A disc brake sits on the tail of a cart's traction motor, close above a dusty floor. It needs a cover against grit and fingers that comes off for adjusting. Distances are from the motor's end face.
- Motor: 184 mm round, with three M4 threads 10 mm before its end, at 60°, 180° and 300°.
- The brake's parts reach 89 mm from the axis and 88 mm beyond the end face.
- On the axis a 12 mm release arm comes out. At 90 mm it swings 6 mm to one side.
- A 5.8 mm lead leaves sideways at 0°, 14 mm beyond the end face, and must not chafe.
- The cover may reach 120 mm at most.
- We make 60 a year and have no money for press tools.

A round cup closes everything but the arm's hole in one piece. Drawing it would need a die. Rolling a sleeve and welding on a disc leaves a seam to clean. Spinning needs only a turned former, so the cup is spun from 1.5 mm DC01, which takes that much forming, and then powder-coated.

Its bore is 184.4, to slide over the motor by 20 mm, where three M4 screws hold it. That leaves 3 mm round the brake's widest parts. The inside is 110 deep, so the floor stands 90 beyond the motor and 2 clear of the brake. The corner has a 10 mm inside radius, which the sheet follows without thinning much.

The hole in the middle is 26. The 12 mm arm has 7 to each side there and needs 6. Left bare, this hole would miss the need: it lies open by 7 all round, and by 13 on one side when the arm has swung, which lets in grit and a finger. So a rubber gaiter closes it. Its foot, 40 across and 26 inside, is glued round the hole outside, after coating. Its 11 neck is stretched over the arm, and slides along it when the cover comes off. It stands 25 high on the floor's outside at 91.5, and so reaches 116.5 of the 120 allowed. Its folds must give 10 sideways, as the arm swings farther at the neck than in the hole. The lead's hole is 12, which leaves room for a rubber grommet.

The model, in CadQuery:

```python
"""Brake cover. z = 0 is the inside of its floor, 90 mm beyond the motor's end face; z runs toward the motor."""

import cadquery as cq

CLEAR = {3: 3.4, 4: 4.5, 5: 5.5, 6: 6.6, 8: 9, 10: 11, 12: 13.5, 16: 17.5, 24: 26}  # ISO 273
MOTOR_D = 184
CUP_T, CUP_BORE, CUP_L, CUP_R, CUP_LAP = 1.5, MOTOR_D + 0.4, 110, 10, 20  # brake cover
CUP_LEAD, CUP_LEAD_HOLE, CUP_ARM_HOLE = 14, 12, 26


def radial_hole(diameter, z, angle=0):
    """A cutter from the axis out through one side of the wall."""
    cutter = cq.Workplane("YZ").center(0, z).circle(diameter / 2).extrude(outside + CUP_T)
    return cutter.rotate((0, 0, 0), (0, 0, 1), angle)


outside = CUP_BORE / 2 + CUP_T
cover = (
    cq.Workplane("XY", origin=(0, 0, -CUP_T))
    .circle(outside)
    .extrude(CUP_L + CUP_T)
    .faces("<Z")
    .edges()
    .fillet(CUP_R + CUP_T)
    .faces(">Z")
    .shell(-CUP_T)
)
for angle in (60, 180, 300):
    cover = cover.cut(radial_hole(CLEAR[4], CUP_L - CUP_LAP / 2, angle))
cover = cover.cut(radial_hole(CUP_LEAD_HOLE, CUP_L - CUP_LAP - CUP_LEAD))
cover = cover.faces("<Z").workplane(origin=(0, 0, 0)).hole(CUP_ARM_HOLE)  # closed by a rubber gaiter, glued on outside

result = cover
```
